Folding arm for a clockwise rotor of a 113 g quadcopter; it also houses the drive. Datum: rotor axis x = y = 0, +x away from the hinge, ground z = 0.

- Hinge post: 5.2 mm at x -32; jaws at z 15.3 and 21.9. Folds 120 degrees toward +y.
- Open stop: a wall end at x -32, y -5.5 to -6.8.
- Sprung nose: 1.2 mm round, 7 N/mm, free at 4.8 mm from the hinge axis, at 218 degrees from +x. It must press the open arm on its stop with about 10 mN m, and hold it folded.
- Motor: 8 x 16 mm, shaft down, at x -9.15, z 15.3 to 31.3; two 0.6 mm leads run to the hinge.
- Rotor shaft: 2.46 mm, in two 2.5 x 4 x 3 bushes; gear 15.7 mm across below z 16.1, propeller above z 37.5.
- Guard tongue: 5.8 x 2.75 mm, from +x at z 21.2, one way up only. A sprung barb on its side needs an edge to catch behind at x 5.5, and stands out 0.6 mm from the tongue there.
- A cover closes it at z 11.6, with a tongue under the arm at z 15.4. Two 1.4 x 4 mm thread-forming screws hold the cover from below, at x 12.1 and, through the tongue, at x -18.5. Folded, the arm must end by x 14.
- Thrust up to 0.5 N. 200,000 a year.

Everything but the guard enters along z, so this is one ABS moulding, open below, with a single slide for the guard's socket. A rib in that socket keys the guard.

The pod is a teardrop of 11.5 mm radius round the rotor. A post in its middle takes a bush at each end, their middles 18 mm apart to steady the shaft. The motor goes up into a tower beside it: four ribs guide it and rise to wedges that it crushes by 0.2 mm on the diameter, which takes up the moulding's spread. Nine spokes tie the post to the rim, with vents between them.

The arm is an upturned channel, 8.8 mm wide and 6.4 deep, that hides the leads. Its ring carries a shoulder for the open stop and a cam of 5.2 mm radius. With 0.3 mm of preload left after play, the 45 degree flank gives 2.1 N x 5.25 mm = 11 mN m. The folded side needs less and has 30 degrees.

The model, in build123d:

```python
"""Arm A. The arm of the clockwise rotors: it folds toward +y."""

import math
from functools import cache
from build123d import *

ARM_ANGLE, ARM_LENGTH = 60, 32
FOLD = 180 - ARM_ANGLE  # folded, each arm lies along the flank
WALL, RIB = 1.1, 1.0
DRAFT, FINE_DRAFT = 1.2, 0.6  # outer walls; ribs, bosses and bores
PILOT = 1.1
BOSS = 3.1
LINK_Z, LINK_TOP, LINK_HALF, LINK_RAMP = 15.4, 21.8, 4.4, 1.4
RING_BORE = 5.3
SHOULDER = [(0, -3), (0, -6.8), (0.5, -6.8), (4.2, -4.2), (4.2, -3)]  # the open arm butts against the end of the root's outer wall
NOSE_ANGLE, NOSE_SEAT, NOSE_D, CAM_R, CAM_FLANKS = 218, 5.25, 1.2, 5.2, (45, -30)  # the flanks' slopes, open and folded
LEAF_Z = (15.5, 21.6)
LEAF_MIDDLE = sum(LEAF_Z) / 2
POD_R, POD_END, POD_END_HALF, POD_CORNER = 11.5, -15.8, 6.5, 2.5
POD_Z, POD_DECK, POD_TOP, POD_EDGE = 11.6, 25.5, 26.5, 0.8
POST_D, POST_Z, POST_TOP = 6.3, 16.5, 37.1
SPOKES, SPOKE_STEP, SPOKE_TOP, VENT_R = 9, 35, 30, (3.9, 9.3)
TOWER_D, TOWER_TOP, DUCT_HALF, WEB_HALF = 10.1, 34, 1, 1.2
LUG_X, LUG_TOP = 12.1, 14.7  # the lug for the cover's outer screw; it ends at x 13.7
TONGUE_SCREW_X = -18.5
SOCKET_Z, SOCKET_W, SOCKET_H, SOCKET_END = 21.2, 6, 2.9, 5.5  # guard socket
KEY_HALF, KEY_H = 0.5, 0.7  # a rib on the socket's floor refuses a guard that is upside down
MODULE = 0.3
PINION_TEETH = 10
GEAR_TEETH = 51
MOTOR_X = -MODULE * (PINION_TEETH + GEAR_TEETH) / 2
MOTOR_D = 8
MOTOR_L = 16
MOTOR_Z = 15.3
MOTOR_RIBS = (-110, -40, 40, 110)
BUSH_D = 4
BUSH_L = 3
BUSH_PROUD = 0.2
SHAFT_D = 2.46
BUSH_PRESS = 0.02
CRUSH = 0.2


def tan(angle):
    return math.tan(math.radians(angle))


def block(outline, z0, z1, lean=0, at=None, inside=0):
    """A drafted prism. The outline holds at height at; going up, each side leans in by its lean; inside moves all sides in."""
    leans = lean if isinstance(lean, list) else [lean] * len(outline)
    sides = list(zip(outline, outline[1:] + outline[:1]))
    turn = math.copysign(1, sum(a[0] * b[1] - a[1] * b[0] for a, b in sides))
    inward = [Vector(turn * (a[1] - b[1]), turn * (b[0] - a[0])).normalized() for a, b in sides]

    def level(z):
        by = [(z - (z0 if at is None else at)) * tan(a) + inside * math.hypot(1, tan(a)) for a in leans]
        corners = []
        for k, (x, y) in enumerate(outline):
            m, n = inward[k - 1], inward[k]
            sine = m.cross(n).Z
            corners.append((x + (by[k - 1] * n.Y - by[k] * m.Y) / sine, y + (by[k] * m.X - by[k - 1] * n.X) / sine, z))
        return corners

    low, high = level(z0), level(z1)
    walls = [[low[k - 1], low[k], high[k], high[k - 1]] for k in range(len(outline))]
    return Solid(Shell([Face(Wire.make_polygon(corners)) for corners in (low, high, *walls)]))


def rib(xs, ys, root, tip, draft=FINE_DRAFT):
    """A box that has its size at height tip and thickens toward height root."""
    outline = [(xs[0], ys[0]), (xs[1], ys[0]), (xs[1], ys[1]), (xs[0], ys[1])]
    return block(outline, min(root, tip), max(root, tip), draft if tip > root else -draft, at=tip)


def peg(at, d, root, tip, draft=FINE_DRAFT):
    """A round boss or core pin that is d across at height tip and thickens toward height root."""
    place = Plane((*at, tip), x_dir=(0, -1, 0) if math.hypot(*at) > 20 else (1, 0, 0), z_dir=(0, 0, root - tip))
    height = abs(root - tip)
    return Solid.make_cone(d / 2, d / 2 + height * tan(draft), height, place) if draft else Solid.make_cylinder(d / 2, height, place)


def teardrop(z, inside):
    """The pod's outline, so far inside its foot."""
    centre = Vector(POD_END + POD_CORNER, POD_END_HALF - POD_CORNER)
    big, small = POD_R - inside, POD_CORNER - inside
    normal = Vector(1, 0).rotate(Axis.Z, math.degrees(math.atan2(centre.Y, centre.X) - math.acos((big - small) / centre.length)))
    half = [normal * big, centre + normal * small, centre + (normal + Vector(-1, 0)).normalized() * small, centre + Vector(-small, 0)]
    (a, b, c, d), (e, f, g, h) = ([(p.X, s * p.Y, z) for p in half] for s in (1, -1))
    arc, line = Edge.make_three_point_arc, Edge.make_line
    return Face(Wire([arc(e, (big, 0, z), a), line(a, b), arc(b, c, d), line(d, h), arc(h, g, f), line(f, e)]))


def pod_form(z0, z1, inside=0):
    return Solid.extrude_taper(teardrop(z0, inside + (z0 - POD_Z) * tan(DRAFT)), (0, 0, z1 - z0), DRAFT)


def ring_cam(z0):
    """The land on the ring that the leaf's nose rides over. Its steep flank holds the arm open, and its gentle one folded."""
    grow, flanks = (LEAF_MIDDLE - z0) * tan(FINE_DRAFT), []
    for angle, slope in zip((NOSE_ANGLE, NOSE_ANGLE - FOLD), CAM_FLANKS):
        normal = Vector(1, 0).rotate(Axis.Z, angle + slope)
        touch, way = Vector(NOSE_SEAT, 0).rotate(Axis.Z, angle) - normal * (NOSE_D / 2 - grow), normal.rotate(Axis.Z, -math.copysign(90, slope))
        flanks.append([touch - way * 1.5, touch + way * 3])
    with BuildPart() as cam:
        with BuildSketch(Plane.XY.offset(z0)):
            Polygon((0, 0), *flanks[1], Vector(3 * CAM_R, 0).rotate(Axis.Z, NOSE_ANGLE - FOLD / 2), *reversed(flanks[0]), align=None)
            Circle(CAM_R + grow, mode=Mode.INTERSECT)
        extrude(amount=LINK_TOP - 0.4 - z0, taper=FINE_DRAFT)
    return cam.part


@cache
def link_form(z0):
    """The outer arm from its ring to the pod, run down to z0."""
    half = LINK_HALF + (LINK_Z - z0) * tan(DRAFT)
    with BuildPart() as link:
        with BuildSketch(Plane.XY.offset(z0)):
            with BuildLine():
                ThreePointArc((-ARM_LENGTH, half), (-ARM_LENGTH - half, 0), (-ARM_LENGTH, -half))
                Polyline((-ARM_LENGTH, -half), (POD_END + 1, -half), (POD_END + 1, half), (-ARM_LENGTH, half))
            make_face()
        extrude(amount=LINK_TOP - z0, taper=DRAFT)
        chamfer(link.edges().group_by(Axis.Z)[-1], 0.3)
        add([part.moved(Location((-ARM_LENGTH, 0, 0))) for part in (block(SHOULDER, z0, LINK_TOP - 0.4, FINE_DRAFT, LINK_Z), ring_cam(z0))])
        with BuildSketch(Plane.XZ):  # the ramp up to the pod
            Polygon((POD_END - LINK_RAMP, LINK_TOP), (POD_END + 1, LINK_TOP), (POD_END + 1, LINK_TOP + LINK_RAMP + 1), align=None)
        extrude(amount=LINK_HALF - 0.5, both=True)
    return link.part


def guard_socket(start):
    """The core that draws out along +x, with a groove for the key. The socket is open at its inner end, where the guard's barb catches."""
    core = rib((-SOCKET_H / 2, SOCKET_H / 2), (-SOCKET_W / 2, SOCKET_W / 2), start, SOCKET_END - 0.3)
    key = rib((SOCKET_H / 2 - KEY_H, SOCKET_H), (-KEY_HALF, KEY_HALF), SOCKET_END - 1, POD_R + 1)
    return (core - key).rotate(Axis.Y, 90).moved(Location((0, 0, SOCKET_Z)))


def lead_in(x, d, mouth, way):
    return Solid.make_cone(d / 2 + 0.35, d / 2 - 0.15, 0.7, Plane((x, 0, mouth - 0.1 * way), z_dir=(0, 0, way)))


def bush_seat(mouth, way):
    """The bush is pressed in lightly, and is trapped between the seat's floor and the hub of gear or propeller."""
    return peg((0, 0), BUSH_D - BUSH_PRESS, mouth - way, mouth + way * (BUSH_L - BUSH_PROUD), 0) + lead_in(0, BUSH_D, mouth, way)


def motor_seat():
    """Four straight ribs guide the motor up a drafted bore; near its top they rise to wedges, which the motor crushes."""
    top, guide_d, wedge_d, wedge_length = MOTOR_Z + MOTOR_L, 0.9, (0.5, 0.8), 4
    guides, wedges = ([Vector(MOTOR_X, 0) + Vector(r, 0).rotate(Axis.Z, a) for a in MOTOR_RIBS] for r in ((MOTOR_D + 0.04 + guide_d) / 2, (MOTOR_D - CRUSH + wedge_d[1]) / 2))
    with BuildPart() as core:
        add(peg((MOTOR_X, 0), MOTOR_D + 0.15, POST_Z - 1, top))
        add([peg((p.X, p.Y), guide_d, POST_Z - 2, top + 1, 0) for p in guides], mode=Mode.SUBTRACT)
        add([Solid.make_cone(wedge_d[0] / 2, wedge_d[1] / 2, wedge_length, Plane((p.X, p.Y, top - wedge_length))) for p in wedges], mode=Mode.SUBTRACT)
        add(lead_in(MOTOR_X, MOTOR_D, POST_Z, 1))
    return core.part


def pod_top_cores():
    """The hollows that open upward in the arm: upper bush seat, the vents between the spokes, the slot and vent over the motor."""
    motor_top, floor = MOTOR_Z + MOTOR_L, POD_DECK - WALL - 0.2
    sector = [Vector(r, 0).rotate(Axis.Z, side * SPOKE_STEP / 2) / math.cos(math.radians(SPOKE_STEP / 2)) for r, side in ((VENT_R[0], 1), (VENT_R[1], 1), (VENT_R[1], -1), (VENT_R[0], -1))]
    vent = block([(p.X, p.Y) for p in sector], floor, POD_DECK + 0.1, -DRAFT, floor, RIB / 2 + 0.15)
    return [bush_seat(POST_TOP, -1), *(vent.rotate(Axis.Z, SPOKE_STEP * (k + 1 - SPOKES / 2)) for k in range(SPOKES - 1)),
            rib((MOTOR_X - MOTOR_D / 2 - 1.2, MOTOR_X + 1.6), (-DUCT_HALF, DUCT_HALF), TOWER_TOP + 1, motor_top),
            peg((MOTOR_X, 0), MOTOR_D - 2, TOWER_TOP + 1, motor_top)]


@cache
def arm_skin():
    """The arm's outer form, solid and run down to the pod's foot."""
    with BuildPart() as skin:
        add(pod_form(POD_Z, POD_TOP))
        fillet(skin.edges().group_by(Axis.Z)[-1], POD_EDGE)
        loft([teardrop(POD_DECK, WALL + 0.5), teardrop(POD_TOP + 0.5, WALL + 0.3)], ruled=True, mode=Mode.SUBTRACT)
        add(link_form(POD_Z))
        add([peg((0, 0), POST_D, POD_Z, POST_TOP), peg((LUG_X, 0), BOSS, POD_Z, LUG_TOP)])
        with BuildPart(mode=Mode.PRIVATE) as tower:
            add(peg((MOTOR_X, 0), TOWER_D, POD_DECK - 0.5, TOWER_TOP))
            fillet(tower.edges().group_by(Axis.Z)[-1], 0.6)
            add(rib((POD_END + 0.45, MOTOR_X), (-DUCT_HALF - RIB - 0.2, DUCT_HALF + RIB + 0.2), POD_DECK - 0.5, TOWER_TOP - 1))
            add(rib((MOTOR_X, 0), (-WEB_HALF, WEB_HALF), POD_DECK - 0.5, SPOKE_TOP + 1))
        add(tower.part)
        with BuildPart(mode=Mode.PRIVATE) as spoke:
            add(rib((POST_D / 2 - 0.5, POD_R - 1), (-RIB / 2 + 0.05, RIB / 2 - 0.05), POD_DECK - 0.5, SPOKE_TOP))
            split(bisect_by=Plane((POD_R - 1.3, 0, POD_TOP - 0.2), z_dir=(SPOKE_TOP - POD_TOP, 0, POD_R - 2 - POST_D / 2)), keep=Keep.BOTTOM)
        with PolarLocations(0, SPOKES, -SPOKE_STEP * (SPOKES - 1) / 2, SPOKE_STEP * SPOKES):
            add(spoke.part)
    return skin.part


ceiling, ring, channel, motor_top = POD_DECK - WALL, (-ARM_LENGTH, 0), LINK_HALF - WALL - 0.1, MOTOR_Z + MOTOR_L
with BuildPart() as room:
    add(pod_form(POD_Z, ceiling, WALL))
    add(rib((-ARM_LENGTH + 2, POD_END + 2), (-channel, channel), POD_Z, LINK_TOP - WALL))
    add(peg(ring, 2 * LINK_HALF - 0.9, LINK_TOP, POD_Z), mode=Mode.SUBTRACT)
    add(peg((TONGUE_SCREW_X, 0), BOSS, LINK_TOP, POD_Z), mode=Mode.SUBTRACT)
    add(link_form(POD_Z) & rib((-2 * ARM_LENGTH, POD_END + 1), (-9, 9), POD_Z, LINK_Z, 0))
    add(rib((POD_END + 0.5, POD_END + 2), (-LINK_HALF, LINK_HALF), POD_Z, LINK_Z))
    add([peg((0, 0), POST_D - 0.2, POD_TOP, POST_Z), peg((MOTOR_X, 0), TOWER_D + 0.2, POD_TOP, POST_Z),  # post and motor sleeve
         rib((POD_END, MOTOR_X), (-LINK_HALF, LINK_HALF), POD_TOP, POST_Z), rib((MOTOR_X, 0), (-WEB_HALF, WEB_HALF), POD_TOP, POST_Z + 1),  # cheeks and web that tie them to the outer arm
         rib((SOCKET_END, POD_R), (-SOCKET_W / 2 - WALL, SOCKET_W / 2 + WALL), POD_TOP, SOCKET_Z - SOCKET_H / 2 - WALL)], mode=Mode.SUBTRACT)
with BuildPart() as arm:
    add(arm_skin())
    add(room.part, mode=Mode.SUBTRACT)
    add([*pod_top_cores(), guard_socket(POD_R + 1)], mode=Mode.SUBTRACT)
    add([peg(ring, RING_BORE, POD_Z, LINK_TOP), peg((0, 0), SHAFT_D + 0.5, POST_Z, POST_TOP), bush_seat(POST_Z, 1), motor_seat(),
         peg((LUG_X, 0), PILOT, POD_Z, LUG_TOP), peg((TONGUE_SCREW_X, 0), PILOT, LINK_Z, LINK_Z + 3.6)], mode=Mode.SUBTRACT)
    add([rib((MOTOR_X - MOTOR_D / 2 - 1.1, MOTOR_X), (-DUCT_HALF, DUCT_HALF), POST_Z, motor_top),  # the leads' duct
         rib((POD_END - 0.5, MOTOR_X), (-channel + 0.4, channel - 0.4), LINK_Z, LINK_TOP - WALL)], mode=Mode.SUBTRACT)
    add(lead_in(-ARM_LENGTH, RING_BORE, LINK_Z, 1), mode=Mode.SUBTRACT)

result = arm.part
```
